We need an upright carrier for the electrics inside a drone station. It stands between the floor (top at z = 60) and the deck (underside at z = 327), with its back at y = 78; x is measured from the station's centre. Room across: x = ±229. M4 screws come from above at x = ±200, y = 92, at floor and deck.

On its front (+y) side it carries about 3 kg:
- power supply, M4 at x = −210 and −20, z = 171 and 311; it loses 50 W, partly through this piece
- radio, M4 at x = −211 and −89, z = 90 and 146
- top-hat rail, M4 at x = 72 and 198, z = 135
- control board, M3 at x = 51, 125 and 199, z = 206 and 294, its back held at y = 88
- earth stud, M4, at x = 160, z = 78

A cable bundle passes through a 40 mm grommet hole at x = 25, z = 178. 3,000 a year.

Heat decides the material. The power supply sheds part of its 50 W into its mounting face, so the rack is aluminium 5052, which spreads heat well and bends without cracking. At 2 mm it carries 3 kg easily.

The sheet is laser cut and folded into a channel 452 mm wide. Both 24 mm flanges turn toward the front, where the screws at y = 92 need them. The lower flange has clearance holes; the upper has pressed-in nuts for screws that come down through the deck.

All units screw in from the front, so every thread must sit in the sheet. Two millimetres is too thin to tap well for M4, hence 5.4 mm holes for clinch nuts. The control board's six 4.2 mm holes take pressed standoffs, and a 4 mm hole the earth stud.

The model, in FreeCAD:

```python
"""Rack."""

import math
import FreeCAD as App
import Part
from FreeCAD import Vector

FOOT_H, BODY_TOP = 58, 329
FRAME_T = 2
CLINCH_HOLE = {3: 4.2, 4: 5.4, 6: 8.7}
FLOOR_Z, DECK_Z = FOOT_H + FRAME_T, BODY_TOP - FRAME_T
RACK_Y = 78
BULKHEAD_SCREWS = (-200, 200)
HARNESS, HARNESS_HOLE = (25, 178), 40  # x, z
SUPPLY_AT, CONTROL_AT, RAIL_AT, RADIO_AT = (-115, 241), (125, 250), (135, 135), (-150, 118)  # x, z on the rack
SUPPLY_EARS = (95, 70)
RADIO_EARS = (61, 28)
RAIL_SCREW = 63
CONTROL_HOLES = (74, 44)
BONDS = {"floor": (170, 190), "rack": (160, 78), "panel": (-222, 150), "door": (-100, -50)}  # earth studs, each on its own sheet
Y = Vector(0, 1, 0)
Z = Vector(0, 0, 1)
BOTH = (-1, 1)


def holes(shape, d, starts, way, depth):
    return shape.cut([Part.makeCylinder(d / 2, depth, Vector(*start), way) for start in starts])


def flange(start, end, out, up, t, height):
    """A right-angle bend of inner radius t with its leg. Start and end lie on the outer corner; the flat ends 2 t short of it."""
    k = math.sqrt(0.5)
    at = lambda a, b: Vector(*start) + out * a + up * b
    edges = [Part.Arc(at(-2 * t, 0), at(2 * t * (k - 1), 2 * t * (1 - k)), at(0, 2 * t)).toShape(),
             *Part.makePolygon([at(0, 2 * t), at(0, height), at(-t, height), at(-t, 2 * t)]).Edges,
             Part.Arc(at(-t, 2 * t), at(t * (k - 2), t * (2 - k)), at(-2 * t, t)).toShape(),
             Part.makeLine(at(-2 * t, t), at(-2 * t, 0))]
    return Part.Face(Part.Wire(edges)).extrude(Vector(*end) - Vector(*start))


def four(x, y):
    return [(a * x, b * y) for a in BOTH for b in BOTH]


def partition(y):
    """An upright sheet from floor to deck, with a flange at each and a way for the harness."""
    t = FRAME_T
    sheet = Part.makeBox(452, t, DECK_Z - FLOOR_Z - 4 * t, Vector(-226, y, FLOOR_Z + 2 * t))
    sides = ((FLOOR_Z, -Z, 4.5), (DECK_Z, Z, CLINCH_HOLE[4]))
    flanges = [flange((-226, y, z), (226, y, z), out, Y, t, 24) for z, out, d in sides]
    sheet = sheet.fuse(flanges).removeSplitter()
    for z, out, d in sides:
        sheet = holes(sheet, d, [(x, y + 14, z) for x in BULKHEAD_SCREWS], -out, t)
    return holes(sheet, HARNESS_HOLE, [(HARNESS[0], y, HARNESS[1])], Y, t)


def rack_screws():
    return [(at[0] + x, at[1] + z) for at, half in ((SUPPLY_AT, SUPPLY_EARS), (RADIO_AT, RADIO_EARS)) for x, z in four(*half)]


def rail_screws():
    return [(RAIL_AT[0] + s * RAIL_SCREW, RAIL_AT[1]) for s in BOTH]


def control_holes():
    return four(*CONTROL_HOLES) + [(0, s * CONTROL_HOLES[1]) for s in BOTH]


def control_posts():
    return [(CONTROL_AT[0] + x, CONTROL_AT[1] + z) for x, z in control_holes()]


rack = partition(RACK_Y)
for d, places in ((CLINCH_HOLE[4], rack_screws() + rail_screws()), (CLINCH_HOLE[3], control_posts()), (4, [BONDS["rack"]])):
    rack = holes(rack, d, [(x, RACK_Y, z) for x, z in places], Y, FRAME_T)

result = rack
Part.show(result)
```
